Last phalanx of a robot gripper's finger: it pinches small work and curls round large work. Origin on its hinge axis; x toward the palm, y to the fingertip, z across.

- Hinge: 3 mm pin fixed in two lugs of the middle phalanx, radius 3.7, z ±7 to ±9. The tip turns on it in a bronze bush 4.5 mm outside.
- Two links, 2 mm thick at z ±5.8, with round ends of 2.3 mm radius, hold a 2.5 mm pin at (4.40, 7.04). They come from the palm side of the middle phalanx and turn the tip through 76°.
- A rubber pad 15 mm wide covers the palm side and the nose. It has 2 mm pegs, 1.2 long, at y 14, z ±3.5.
- The fingertip should end about 26 mm from the hinge.

Up to 70 N presses on the pad, as far out as y 17, which puts 290 N on the link pin. Work may be oily. We need 600 a year.

With only a hinge, a link pin and a pad, the tip can be one solid piece, with no seam where it touches the work. It is milled from 7075 and anodised.

The root is a tongue 13.6 mm wide, 0.2 mm clear of each lug. The bush runs through its full width. The back is only 3.5 mm in radius there, so 1.25 mm of metal remains round the bush, except in the two link slots. These are cut down to x 1.3 and lay the bush bare toward the palm; there the metal grips it over about 250°.

Two slots, 2.6 mm wide and open to the palm side, take the links. The link pin crosses both. It is held in the 8.8 mm web between them and in the walls outside, so it is loaded in shear close to its supports. It slides in with 0.02 mm of play and is bonded, because a press fit could crack 7075.

Above the lugs the body is 18 mm wide. The palm face is flat at x 8.3 and runs into a nose of 9 mm radius, which the pad can follow without a crease. The sides have 0.8 mm chamfers.

The part in build123d (millimetres):

```python
"""Tip."""

import math
from build123d import *

def polar(radius, angle, centre=(0, 0)):
    return centre[0] + radius * math.cos(math.radians(angle)), centre[1] + radius * math.sin(math.radians(angle))


LEAD_IN = 0.3
BONDED = 0.02  # in 7075, which would crack under a press fit, pins slide in and take retaining compound
TIP = 26
MIDDLE_HALF = 9
ROOM_HALF = 7
TONGUE_HALF = 4.2
SIDE_PLAY = 0.2
EDGE = 0.8  # chamfer round the sides of the phalanges
TIP_LUG_R = 3.7
TIP_BACK, TIP_FACE, TIP_HEEL, TIP_NOSE_R, TIP_SLOT_FLOOR, TIP_SLOT_TO = 3.5, 8.3, 5.4, 9, 1.3, 10.8
PEG_D = 2
PEG_Z = 3.5
PEG_HOLE = 2
TIP_PEG = 14
TIP_BUSH = 4.5
LINK_PIN = 2.5
PIN_SEAT = LINK_PIN + BONDED
TIP_LEVER_R = 8.3
TIP_LEVER_ANGLE = 58
TIP_LEVER_PIN = polar(TIP_LEVER_R, TIP_LEVER_ANGLE)
HANGING = (Align.CENTER, Align.CENTER, Align.MAX)


def wrapped(*circles):
    """An outline drawn taut, anticlockwise, round circles (x, y, radius); a negative radius is a hollow, 0 a sharp corner."""
    spans = []
    for (x0, y0, r0), (x1, y1, r1) in zip(circles, circles[1:] + circles[:1]):
        normal = math.degrees(math.atan2(y1 - y0, x1 - x0) - math.acos((r0 - r1) / math.hypot(x1 - x0, y1 - y0)))
        spans.append((polar(r0, normal, (x0, y0)), polar(r1, normal, (x1, y1)), polar(1, normal + 90)))
    with BuildSketch() as outline:
        with BuildLine():
            for (start, end, heading), (onward, _, _) in zip(spans, spans[1:] + spans[:1]):
                Line(start, end)
                if math.dist(end, onward) > 1e-6:
                    TangentArc(end, onward, tangent=heading)
        make_face()
    return outline.sketch


def mouths(spots, z, way=1):
    """Mouths of upright holes, on a face that looks up (1) or down (-1)."""
    return [Plane(origin=(x, y, z), z_dir=(0, 0, way)) for x, y in spots]


def bore(places, diameter, depth, lead=0):
    """Holes in the piece that is being built, with a 45 degree lead-in."""
    with Locations(*places):
        Cylinder(diameter / 2, depth, align=HANGING, mode=Mode.SUBTRACT)
        if lead:
            Cone(diameter / 2, diameter / 2 + lead, lead, align=HANGING, mode=Mode.SUBTRACT)


def end_edges(part, end, axis=Axis.Z):
    """The rim of the lowest (0) or highest (-1) face."""
    return part.faces().sort_by(axis)[end].outer_wire().edges()


tongue, slot = ROOM_HALF - SIDE_PLAY, ROOM_HALF - TONGUE_HALF - SIDE_PLAY
with BuildPart() as tip:
    with BuildSketch():
        add(wrapped((0, 0, TIP_BACK), (4.9, 2.2, -1.6), (TIP_FACE - 1.2, TIP_HEEL + 0.7, 1.2), (TIP_FACE - TIP_NOSE_R, TIP - TIP_NOSE_R, TIP_NOSE_R), (1.5 - TIP_BACK, TIP - 1.5, 1.5)))
    extrude(amount=MIDDLE_HALF, both=True)
    chamfer(end_edges(tip, 0) + end_edges(tip, -1), EDGE)
    with BuildSketch(Plane.XY.offset(tongue), Plane.XY.offset(-MIDDLE_HALF)):  # room for the middle phalanx's lugs
        Circle(TIP_LUG_R + 0.25)
        Polygon((-5, 3.4), (-5, -4), (5, -4), (5, 3.4), align=None)
    extrude(amount=MIDDLE_HALF - tongue, mode=Mode.SUBTRACT)
    with BuildSketch(Plane.YZ.offset(TIP_SLOT_FLOOR)):  # slots for the links
        with Locations((0, ROOM_HALF - slot / 2), (0, slot / 2 - ROOM_HALF)):
            SlotOverall(2 * TIP_SLOT_TO, slot)
    extrude(amount=TIP_FACE, mode=Mode.SUBTRACT)
    for way in (1, -1):
        bore(mouths([(0, 0)], way * tongue, way), TIP_BUSH, tongue, LEAD_IN)
        bore(mouths([TIP_LEVER_PIN], way * MIDDLE_HALF, way), PIN_SEAT, MIDDLE_HALF, LEAD_IN)
        bore([Plane(origin=(TIP_FACE, TIP_PEG, way * PEG_Z), z_dir=(1, 0, 0))], PEG_D, PEG_HOLE)

result = tip.part
```
